The door in front of a transformer's 10 kV fuses may open only when the earthing switch's handle has been raised through nearly all of its 120°, and with the door open the handle must not fall back more than 20°. The part that enforces this turns with the handle on a level 20 mm axle with two flats 16 mm apart, which lie level while the handle is down; a 4 mm thick tongue on the door reaches in level with the axle, with a slot from 34 to 53 mm from its centre, and a pawl's tooth, which clears a 53 mm radius while the door is shut, drops to 44.3 mm when it opens, between 44° and 58° above level on the door's side. The cubicle's switch handles take up to about 115 N·m to throw, and an operator may pull this one as hard when it is blocked. 300 hooks are needed a year.

One flat part can do both jobs: an arc blocks the tongue, and a step in its rim meets the pawl. I laser-cut it from 8 mm S700MC.

- **Arc:** 35 mm inside, it runs in the tongue's slot. It reaches 105° below level at the start, so the tongue comes free only after about 108° of the 120°.
- **Step:** the outer radius falls from 52 to 44 mm. With the handle up, the step stands at 75°, so the handle can turn back 17° before the step meets the tooth at 58°.
- **Spoke:** 14 mm wide, at 34° above level, so it turns away from the tongue's tip.

The spoke is the weak spot. 115 N·m at 48 mm is 2,400 N; with a 45 mm lever to the spoke's root, 108 N·m on 8 × 14²/6 = 261 mm³ gives 414 MPa. S235 yields at 235 MPa, so a hook of it would bend, and the handle could be forced down with the door open. S700MC yields at 700 MPa, 1.7 times the spoke's stress.

The hook presses the axle's flats with about 115,000/(8 × 6²) = 400 MPa even if the load spreads evenly, so in S235 they would crush and let the handle fall back further. I ask the axle's designer for quenched and tempered 42CrMo4, which yields at 750 MPa. At its other end the axle's flats reach only 6 mm into the handle, which makes 115,000/(6 × 6²) = 530 MPa, so I ask the handle's designer for S700MC in place of S235. Hook, axle and handle still need a test together at 115 N·m.

CAD program (FreeCAD, mm):

```python
"""Door hook, drawn with the handle down: x points to the door, y up, and z along the level axle."""

from math import cos, radians, sin, sqrt
import FreeCAD as App
import Part
from FreeCAD import Vector


HOOK_T = 8  # S700MC: in S235 the arm would bend
HOOK_R = (35, 52)
HOOK_HEEL, HOOK_STEP = 44, -45  # the hook's radius behind the step that the pawl drops against, and the heading of that step
AXLE_D = 20
AXLE_FLATS = 16

Z = Vector(0, 0, 1)
BOTTOM = -HOOK_T / 2


def polar(radius, angle):
    return Vector(radius * cos(radians(angle)), radius * sin(radians(angle)), BOTTOM)


def arc(radius, start, end):
    return Part.Arc(polar(radius, start), polar(radius, (start + end) / 2), polar(radius, end)).toShape()


def two_flats(d, flats, z):
    r, v = d / 2, flats / 2
    u = sqrt(r**2 - v**2)
    return Part.Face(Part.Wire([
        Part.Arc(Vector(u, -v, z), Vector(r, 0, z), Vector(u, v, z)).toShape(),
        Part.makeLine(Vector(u, v, z), Vector(-u, v, z)),
        Part.Arc(Vector(-u, v, z), Vector(-r, 0, z), Vector(-u, -v, z)).toShape(),
        Part.makeLine(Vector(-u, -v, z), Vector(u, -v, z)),
    ]))


# the curved hook, from its tail at -105 degrees to its end at 45 degrees
rim = Part.Face(Part.Wire([
    arc(HOOK_R[1], HOOK_STEP, 45),
    Part.makeLine(polar(HOOK_R[1], 45), polar(HOOK_R[0], 45)),
    arc(HOOK_R[0], 45, -105),
    Part.makeLine(polar(HOOK_R[0], -105), polar(HOOK_HEEL, -105)),
    arc(HOOK_HEEL, -105, HOOK_STEP),
    Part.makeLine(polar(HOOK_HEEL, HOOK_STEP), polar(HOOK_R[1], HOOK_STEP)),
])).extrude(Z * HOOK_T)

# the arm and the hub
arm = Part.makeBox(HOOK_R[0] + 4, 14, HOOK_T, Vector(0, -7, BOTTOM))
hub = Part.makeCylinder(34 / 2, HOOK_T, Vector(0, 0, BOTTOM))
arm = arm.fuse(hub).rotated(Vector(0, 0, 0), Z, 34)

bore = two_flats(AXLE_D + 0.1, AXLE_FLATS + 0.2, -HOOK_T).extrude(Z * 2 * HOOK_T)

hook = rim.fuse(arm).cut(bore).removeSplitter()

result = hook
Part.show(result)
```
